- Holds two syringe barrels by their flanges against a block while the plungers are pulled.
- Datum: the drive screw's axis at the block's front face; x into the block, y sideways, z up.
- Block: 90 mm wide, with side recesses 12.4 mm high and 2.75 mm deep, centred on z 10, running to x 26. At the front face the recesses are relieved for bends, 5 mm in from the block's sides, 2.5 mm deep and 16 mm high. M4 locking bolts at x 8.
- Flanges: 0 to 6 mm thick, between block and part, at y ±18. Plungers pass above z 15.5.
- Load: 79 N on each flange, away from the block.
- Screw 8 mm at y 0, rods 6 mm at y ±31, both at z 0; an 11 mm collar may sit on a rod.
- An 8 mm nut on the approaching pusher comes in at y 0, z 23.5.
- Ethanol; adjusted by hand. 800 a year.

The block's recesses can guide the part, so it is one 2.5 mm plate of stainless 304 with a tab bent back at each side. The inside bend radius is 2.5 mm, one thickness.

The tabs are 12 mm high and lie flush with the block's sides. They reach 24 mm, which still fits the recess at zero gap. Slots of 10 x 4.5 mm slide along the bolts and give the 6 mm of adjustment.

The face runs from z 4 to z 22. V notches let the plungers through, arches of 6.5 mm radius pass the screw, rods and collar, and a 9 mm cut clears the nut.

The face is weakest under the notches. Taken as simply supported, it sees 79 × 25.75 = 2,034 N mm on 11.9 mm³, or about 170 MPa. That is below the yield of 304, but with little to spare.

It is laser-cut, bent, tumbled and passivated.

CAD program (CadQuery, mm):

```python
"""Flange retainer, drawn with x sideways and y up from the drive screw's axis. Its inner face is z = 0; the tabs reach along +z into the block's recesses."""

import math

import cadquery as cq

CLEAR = {3: 3.4, 4: 4.5}
BLOCK_W = 90
SEAT_TOP = 21
ROD_Y = 31
DRAW_Z = 23.5
PLATE_T, PLATE_FOOT, ARCH_R = 2.5, 4, 6.5
SYRINGE_Y = 18
V_DEPTH = 6
FLANGE_T = 2
TAB_Z, TAB_H, TAB_END, TAB_R, LOCK_X, RETAINER_TOP, RETAINER_OPEN = 10, 12, 22, 3.5, 8, 22, 4
SIDES = (-1, 1)


def retainer_face(width, notch):
    """A plate with a notch for each plunger stem, and arches over the screw and the rods."""
    top = notch[-1][1]
    face = (
        cq.Workplane("XY", origin=(0, (PLATE_FOOT + top) / 2, 0))
        .rect(width, top - PLATE_FOOT)
        .extrude(-PLATE_T)
    )
    outline = [(-y, z) for y, z in notch[:0:-1]] + notch
    for s in SIDES:
        face = face.cut(
            cq.Workplane("XY", origin=(s * SYRINGE_Y, 0, 0)).polyline(outline).close().extrude(-PLATE_T)
        )
    face = face.edges("|Z and (not <Y)").fillet(2.5)
    arches = cq.Workplane("XY").rarray(ROD_Y, 1, 3, 1).circle(ARCH_R).extrude(-PLATE_T)
    return face.cut(arches)


t, span, reach = PLATE_T, BLOCK_W - 4 * PLATE_T, FLANGE_T + TAB_END
plate = retainer_face(span, [(0, SEAT_TOP - V_DEPTH), (11, RETAINER_TOP)])
# clears the nut on the pusher
plate = plate.cut(cq.Workplane("XY").center(0, DRAW_Z).circle(4.5).extrude(-t))

c = math.sqrt(0.5)
tab = (
    cq.Workplane("XZ", origin=(0, TAB_Z, 0))
    .moveTo(span / 2, -t)
    .threePointArc((span / 2 + 2 * t * c, t - 2 * t * c), (span / 2 + 2 * t, t))
    .lineTo(span / 2 + 2 * t, reach)
    .lineTo(span / 2 + t, reach)
    .lineTo(span / 2 + t, t)
    .threePointArc((span / 2 + t * c, t - t * c), (span / 2, 0))
    .close()
    .extrude(TAB_H / 2, both=True)
    .edges("|X and >Z")
    .fillet(TAB_R)
)
plate = plate.union(tab).union(tab.mirror("YZ"))

slot = (
    cq.Workplane("YZ")
    .center(TAB_Z, LOCK_X + (FLANGE_T + RETAINER_OPEN) / 2)
    .slot2D(FLANGE_T + RETAINER_OPEN + 4, CLEAR[4], 90)
    .extrude(BLOCK_W, both=True)
)

result = plate.cut(slot)
```
